The rear of a wafer cleaner's frame needs two more uprights: one at the middle of the back and one at the right corner. Both should be the same piece. Heights are from the base rail's top.

- Stands between the base rail and a top rail 1658.5 mm higher. Both are 50 mm deep, and panels lie flat across all joints.
- Middle: two rear panels meet on its centre line, each with M4 screws 12.5 mm from that line, at 670 and 1180.
- Corner: the rear panel's M4 screws lie 12.5 mm from the right side face, at the same heights. A side panel has M4 screws 24.5 mm from the rear face, at 300, 900 and 1600.
- Rails for two washing modules butt on the middle post at 586 to 636, each with about 210 N.
- Roof and air filters, 60 kg in all, rest on the frame's posts.
- Clean room, some vapour of water and glycol ether. Yearly need: 24.

Panels must lie flat over posts and rails, so the post takes the rails' 50 mm square. It is 304 box tube with a 3 mm wall, sawn to 1658.5 mm, drilled, tapped and welded in.

The load doesn't set the wall. If one post bore both module rails and the whole roof load, that would be 420 + 590 N on about 530 mm² beside two screw holes, or 1.9 MPa. The threads do: the panels' M4 screws go straight into the wall, where 3 mm gives four turns. A 2 mm wall would give fewer than three.

Both places share one drilling pattern. The back has two columns of holes, 12.5 and 37.5 mm from the left edge. The middle post uses both, one for each panel. The corner post uses only the right column, which lies 12.5 mm from the machine's side. The three holes in the right face serve the side panel there, and are spare in the middle post. That saves a second jig for 12 posts a year.

CAD program (CadQuery, mm):

```python
"""Rear post."""

import cadquery as cq


def both(half, about=0):
    """The two places that lie half to each side."""
    return (about - half, about + half)


def grid(us, vs):
    return [(u, v) for u in us for v in vs]


def shifted(points, du=0, dv=0):
    return [(u + du, v + dv) for u, v in points]


SKIN = 1.5
MAIN_W, MAIN_H = 1820, 1860
MAIN_D = 1400
TUBE = 50
WALL = 3
BASE_Z = 100
BASE_TOP = BASE_Z + TUBE
TOP_Z = MAIN_H - SKIN - TUBE
MIDDLE_X = (MAIN_W - TUBE) / 2
REAR_Y = MAIN_D - SKIN - TUBE
SIDE_ROWS = (1050, 1750)
POST_L = TOP_Z - BASE_TOP
PANEL_TAP = 4

# All copies are drilled in one jig, so some have spare holes behind a panel.
SIDE_SCREWS = shifted(grid([MAIN_D - 26], (450, *SIDE_ROWS)), -REAR_Y, -BASE_TOP)
REAR_SCREWS = shifted(grid(both(TUBE / 4, MAIN_W / 2), (820, 1330)), -MIDDLE_X, -BASE_TOP)


def make_rear_post():
    """A sawn length of box tube from its lowest corner, drilled where a screw of the frame's pattern meets it."""
    post = (
        cq.Workplane("XY")
        .box(TUBE, TUBE, POST_L, centered=False)
        .edges("|Z")
        .fillet(WALL + 1)
    )
    bore = (
        cq.Workplane("XY", origin=(WALL, WALL, 0))
        .box(TUBE - 2 * WALL, TUBE - 2 * WALL, POST_L, centered=False)
        .edges("|Z")
        .fillet(1)
    )
    side_holes = (
        cq.Workplane("YZ", origin=(TUBE, 0, 0))
        .pushPoints(SIDE_SCREWS)
        .circle(PANEL_TAP / 2)
        .extrude(-(WALL + 1))
    )
    rear_holes = (
        cq.Workplane("XZ", origin=(0, TUBE, 0))
        .pushPoints(REAR_SCREWS)
        .circle(PANEL_TAP / 2)
        .extrude(WALL + 1)
    )
    return post.cut(bore).cut(side_holes).cut(rear_holes)


result = make_rear_post()
```
